- Job: a window in the roof of a small camera drone that glows blue, so that the pilot sees it is on.
- Datum: two flat seats inside the roof, facing down, 4.8 mm left and right of the window's centre. A round ABS pin, 1.6 mm across, hangs from each.
- The opening is 22.7 mm long and 4.6 mm wide, flaring to 6.8 mm near both ends.
- The roof's outer face lies about 2.7 mm above the seats at the front end and 1.1 mm at the rear.
- The lamps sit on a circuit board 7.8 mm below the seats.
- No load but a finger's push from outside. It must not rattle or fall out.
- 200,000 a year, for a cheap product.

The strip has to pass light, fill a shaped opening and hang from two pins, so I mould it in one piece in blue polycarbonate. The tint is in the material, and polycarbonate stays hard at the heat that softens the ABS pins, so those can be staked over it.

Two ears, 4.6 mm wide and 1.4 mm thick, carry 1.7 mm holes for the pins. They lie under the seats, so a push from outside goes into the staked heads.

The body follows the opening with 0.1 mm of gap all round at the height of the seats; its draft opens that to 0.15 mm at the top of the front end. Its top slopes from 2.9 mm above the seats to 1.4 mm, so it stands slightly proud of the falling roof. A hollow from below follows the outline 1.4 mm inside it, so it is 1.6 mm wide along the waist and 3.2 mm at the flares. It leaves walls of about 1.4 mm all round, like the ears. That avoids sink marks in the visible face and brings the light closer to it. A straight hollow, 1.6 mm wide throughout, would leave walls up to 2.5 mm thick at the flares, where the face would be likely to sink. The gate sits on an ear, out of sight.

CAD program (FreeCAD, mm):

```python
"""Light strip, at its height in the drone: the seats are at z = 44.6, the window's centre is at x = y = 0, and the front end points to -Y."""

import math
import FreeCAD as App
import Part
from FreeCAD import Vector

DRAFT = 0.6
PLAY = 0.1
PIN_D = 1.6
STRIP_L = 22.5
STRIP_W = 4.4
STRIP_FLARE = 6.6
STRIP_TOP = (47.5, 46.0)
STRIP_SEAT, STRIP_PIN_X, STRIP_EAR_W, STRIP_EAR_T = 44.6, 4.8, 4.6, 1.4


def mirrored(half):
    """The corners of an outline's right half, followed by those of its left."""
    return [*half, *((-p[0], *p[1:]) for p in reversed(half) if p[0])]


def outline(corners, z, grow=0.0):
    """A closed wire at height z through counterclockwise corners (x, y), with its sides moved outward by grow."""
    corners = [Vector(x, y, z) for x, y in corners]
    points = []
    for i, corner in enumerate(corners):
        a = (corner - corners[i - 1]).normalize()
        b = (corners[(i + 1) % len(corners)] - corner).normalize()
        m, n = Vector(a.y, -a.x, 0), Vector(b.y, -b.x, 0)
        points.append(corner + (m + n) * (grow / (1 + m.dot(n))))
    return Part.makePolygon(points + points[:1])


def drafted(corners, root, tip, grow=0.0, angle=DRAFT):
    """A prism from height root to height tip that narrows toward the tip; it has the outline's size, grown by grow, at the root."""
    narrowing = abs(tip - root) * math.tan(math.radians(angle))
    return Part.makeLoft([outline(corners, root, grow), outline(corners, tip, grow - narrowing)], True, True)


def across(profile, x0=-60.0, x1=60.0):
    """A side profile (y, z), drawn across from x0 to x1."""
    points = [Vector(x0, y, z) for y, z in profile]
    return Part.Face(Part.makePolygon(points + points[:1])).extrude(Vector(x1 - x0, 0, 0))


def strip_plan():
    end, waist, flare = STRIP_L / 2, STRIP_W / 2, STRIP_FLARE / 2
    return mirrored([(1.2, -end), (flare, 2 - end), (waist, 4.5 - end), (waist, end - 4.5), (flare, end - 2), (1.2, end)])


def slot(length, width, z):
    """A slot's face at height z, with length between the centres of its ends."""
    x, r = length / 2, width / 2
    return Part.Face(Part.Wire([
        Part.LineSegment(Vector(-x, -r, z), Vector(x, -r, z)).toShape(),
        Part.Arc(Vector(x, -r, z), Vector(x + r, 0, z), Vector(x, r, z)).toShape(),
        Part.LineSegment(Vector(x, r, z), Vector(-x, r, z)).toShape(),
        Part.Arc(Vector(-x, r, z), Vector(-x - r, 0, z), Vector(-x, -r, z)).toShape(),
    ]))


front, rear = STRIP_TOP
end = STRIP_L / 2
bottom = STRIP_SEAT - STRIP_EAR_T

base = Part.Face(outline(strip_plan(), bottom)).extrude(Vector(0, 0, STRIP_EAR_T))
ears = slot(2 * STRIP_PIN_X, STRIP_EAR_W, bottom).extrude(Vector(0, 0, STRIP_EAR_T))
for x in (-STRIP_PIN_X, STRIP_PIN_X):
    ears = ears.cut(Part.makeCylinder((PIN_D + PLAY) / 2, STRIP_EAR_T + 2, Vector(x, 0, bottom - 1)))
part = base.fuse(ears).removeSplitter()
part = part.fuse(drafted(strip_plan(), STRIP_SEAT, front + 1, angle=1)).removeSplitter()
part = part.cut(across([(-end, front), (0, (front + rear) / 2 + 0.1), (end, rear), (end, 52), (-end, 52)]))
# hollow from below; it follows the outline, so that the walls are as thick as the ears
hollow = drafted(strip_plan(), bottom, front, grow=-STRIP_EAR_T)
hollow = hollow.common(across([(-end, 40), (end, 40), (end, rear - STRIP_EAR_T), (-end, front - STRIP_EAR_T)]))
part = part.cut(hollow)

result = part.removeSplitter()
Part.show(result)
```
